On a folding drone, this part closes the root of a round tube (25 mm outside, 23 mm bore) for good and lets it swing on a 6 mm post between two flat plates 32 mm apart. Measured from the post's axis, the tube begins 10 mm behind it, and on some tubes a clamp ring butts on the part 17 mm in front; a connector of 15.5 x 8.2 mm must pass lengthwise before the post is fitted, and its leads later run beside the post. A hard landing presses the post sideways on the part with about 1 kN, it is swung by hand outdoors, and 1,800 are needed a year.

With 1,800 a year and a shape that is mostly a socket, a small mould pays, and glass-filled nylon slides on the plates without grease. The mould's halves form two round pads and the pivot hole, and slides form the socket and the ends.

The pads stand 31.7 mm apart over their faces, so 0.3 mm is left between the plates. The hole is 6.2 mm for the 6 mm post. Beside the tube each pad gives it about 3.3 mm of length, so 1 kN makes 1,000 / (2 × 3.3 × 6) = 25 MPa, even if the tube's own walls take nothing.

The socket is 25.1 mm at its floor and widens by 0.6° a side to release the core and leave room for adhesive. Its floor lies 10.4 mm behind the post, so the sawn tube stands 0.4 mm clear and the cross holes line up. A 21 mm opening behind it passes the connector, which measures 17.5 mm across its corners.

The part in FreeCAD (millimetres):

```python
"""Pivot plug."""

import math
import FreeCAD as App
import Part
from FreeCAD import Vector

TUBE_D = 25
TUBE_BACK = 10  # a tube begins this far behind its post
END_PLAY = 0.4  # a sawn end stands clear of its socket's floor, so that the cross holes line up
CLAMP_T = 10
LEG_COLLAR = 22
PLUG_D, PLUG_BACK, PLUG_MOUTH = 30, 12, 21
PLUG_FRONT = LEG_COLLAR - CLAMP_T / 2  # a leg's collar butts on it
PLUG_FLOOR = -TUBE_BACK - END_PLAY
PLUG_PAD_D, PLUG_PAD_H, PLUG_HOLE = 13.5, 31.7, 6.2
SOCKET_D = TUBE_D + 0.1  # at the floor of a moulded socket
CORE_DRAFT = 0.6


def turned(points):
    """A profile of (x, y) points revolved about the X axis."""
    wire = Part.makePolygon([Vector(x, y, 0) for x, y in points + points[:1]])
    return Part.Face(wire).revolve(Vector(0, 0, 0), Vector(1, 0, 0), 360)


def plug_socket():
    """The tube's socket and the way out for the leads."""
    mouth = SOCKET_D / 2 + (PLUG_FRONT - PLUG_FLOOR) * math.tan(math.radians(CORE_DRAFT))
    return turned([(-PLUG_BACK, 0), (PLUG_FRONT, 0), (PLUG_FRONT, mouth + 0.5), (PLUG_FRONT - 0.5, mouth), (PLUG_FLOOR, SOCKET_D / 2),
                   (PLUG_FLOOR, PLUG_MOUTH / 2), (-PLUG_BACK, PLUG_MOUTH / 2 + 0.1)])


plug = turned([(-PLUG_BACK, 0), (PLUG_FRONT, 0), (PLUG_FRONT, PLUG_D / 2), (2 - PLUG_BACK, PLUG_D / 2), (-PLUG_BACK, PLUG_D / 2 - 2)])

# the pads that slide on the plates
pad_end = PLUG_PAD_D / 2 - PLUG_PAD_H / 2 * math.tan(math.radians(1))
pads = [Part.makeCone(PLUG_PAD_D / 2, pad_end, PLUG_PAD_H / 2, Vector(0, 0, 0), Vector(0, 0, side)) for side in (1, -1)]
plug = plug.multiFuse(pads).removeSplitter()

plug = plug.cut(plug_socket())
plug = plug.cut(Part.makeCylinder(PLUG_HOLE / 2, 2 * PLUG_PAD_H, Vector(0, 0, -PLUG_PAD_H)))

result = plug.removeSplitter()
Part.show(result)
```
